Behind each front lamp of an indoor robot a small LED board has to stand upright, and one bracket design should serve the left and the right, 2,000 a year. Measured from the middle of the bracket's front face at base-plate level, with y inward and z up, two M4 screws enter the base plate at x = ±8, y = 10; the 92 x 26 mm board is centred at z = 32 with its back 8 mm ahead of that face, is held by M3 screws at x = ±24, z = 39, and has a plug on its back at x = 39, z = 39. A suspension bracket has a corner at x = 22, y = 16, from which its edge runs outward and forward at 29°, and on the other side of the robot this is mirrored; the only load is the board's weight and driving shake.

The load is tiny, so 2 mm DC01 sheet with one bend is enough, laser-cut and zinc plated. The upright flange is 46 mm high and 60 mm wide. That covers the board's screws at ±24 mm and stops 9 mm short of the plug's centre at 39 mm, so the plug can be reached from behind.

Two 10 mm self-clinching standoffs, pressed in flush with the back of the sheet, put the board 8 mm ahead of the front face. Their holes are drilled to 4.2 mm.

The foot is 19 mm deep, but a full rectangle would run into the suspension bracket. I taper it from 60 mm wide at y = 9 to 28 mm at its end, which leaves about 2 mm. Tapering both corners makes the piece symmetrical, so one part fits both sides.

The model, in CadQuery:

```python
"""Lamp bracket."""

import math
import cadquery as cq

CLEAR = {2.5: 2.9, 3: 3.4, 4: 4.5, 5: 5.5, 6: 6.6}  # clearance holes by thread
PLATE_Z = 70
PLATE_T = 6
PLATE_TOP = PLATE_Z + PLATE_T
STANDOFF_D = 4.2
LAMP_HOLES = [(-24, 7), (24, 7)]
LAMP_BRACKET_T = 2
LAMP_BRACKET_HOLES = [(-8, 10), (8, 10)]
LAMP_BOARD_Z = 108


def shifted(points, by):
    return [(x + by[0], y + by[1]) for x, y in points]


t, half = LAMP_BRACKET_T, 30
height = LAMP_BOARD_Z - PLATE_TOP + 14
outer = 2 * t  # outside radius of the bend; the inside radius is one thickness
corner = 3

# The flat foot starts where the bend ends
foot = (
    cq.Workplane("XY")
    .polyline([(half, outer), (half, 9), (14, 19), (-14, 19), (-half, 9), (-half, outer)])
    .close()
    .extrude(t)
    .edges("|Z and (not <Y)")
    .fillet(4)
)

# The bend and the upright tab, with its outer face on y = 0
mid_outer = outer - outer * math.sqrt(0.5)
mid_inner = outer - (outer - t) * math.sqrt(0.5)
tab = (
    cq.Workplane("YZ", origin=(-half, 0, 0))
    .moveTo(outer, 0)
    .threePointArc((mid_outer, mid_outer), (0, outer))
    .lineTo(0, height)
    .lineTo(t, height)
    .lineTo(t, outer)
    .threePointArc((mid_inner, mid_inner), (outer, t))
    .close()
    .extrude(2 * half)
    .edges("|Y and >Z")
    .fillet(corner)
)

foot_holes = cq.Workplane("XY").pushPoints(LAMP_BRACKET_HOLES).circle(CLEAR[4] / 2).extrude(t)
lamp_holes = (
    cq.Workplane("XZ")
    .pushPoints(shifted(LAMP_HOLES, (0, LAMP_BOARD_Z - PLATE_TOP)))
    .circle(STANDOFF_D / 2)
    .extrude(-t)
)

result = foot.union(tab).cut(foot_holes).cut(lamp_holes)
```
